Each sensor has four of these, 800,000 a year, to carry up to 0.35 A from a cable socket to a circuit board. Counted from the floor of the plug's cup, the contact end is 1 mm in diameter and stands 6.5 mm high, its axis 1.77 mm from the plug's mid-plane; below the floor come 3.6 mm of plastic moulded round it. The board starts there, 0.8 thick and centred on the mid-plane, and the pin is soldered flat along it from 1.8 mm further on, with 0.1 mm left for solder. Plugging in pushes each with about 7.5 N.

The contact has to come 0.77 mm nearer the mid-plane to lie on the board. A straight pin would need a separate link there, so I crank 1 mm wire with two opposite 25° bends of 1.5 mm radius, gentle enough for ductile C260 brass.

The straight contact end is 7 mm long, so the first bend starts 0.5 mm under the cup's floor. The second ends at 2.8 mm, and the whole crank lies in the plastic, where it locks the pin against the push. The 4.4 mm tail then runs parallel to the board and reaches 3.6 mm beyond the plastic, enough for a joint about 1.8 mm long.

Both ends are chamfered 0.25 mm, which guides the socket on. At 0.35 A the 0.79 mm² section carries under 0.5 A/mm². Nickel and gold plating keeps the contact clean and solderable.

The model, in CadQuery:

```python
"""Contact pin. The origin is the tip of the contact end, 6.5 mm above the cup's floor; the tail points to -Z and the crank steps to -Y, towards the board."""

from math import cos, radians, sin, sqrt
import cadquery as cq

BOARD_T = 0.8
PIN_D = 1
PIN_CIRCLE = 5
PIN_POINT = 0.25
PIN_BLADE, PIN_TAIL, CRANK_R, CRANK_ANGLE = 7, 4.4, 1.5, 25
SOLDER_GAP = 0.1
PIN_XY = PIN_CIRCLE / 2 / sqrt(2)
CRANK_L = (PIN_XY - (BOARD_T + PIN_D) / 2 - SOLDER_GAP - 2 * CRANK_R * (1 - cos(radians(CRANK_ANGLE)))) / sin(radians(CRANK_ANGLE))

angle = radians(CRANK_ANGLE)
bend = (-CRANK_R * (1 - cos(angle)), -CRANK_R * sin(angle))

path = (
    cq.Workplane("YZ")
    .moveTo(0, 0)
    .lineTo(0, -PIN_BLADE)
    .tangentArcPoint(bend)
    .line(-CRANK_L * sin(angle), -CRANK_L * cos(angle))
    .tangentArcPoint(bend)
    .line(0, -PIN_TAIL)
)

pin = (
    cq.Workplane("XY")
    .circle(PIN_D / 2)
    .sweep(path)
    .faces("<Z or >Z")
    .edges("%CIRCLE")
    .chamfer(PIN_POINT)
)

result = pin
```
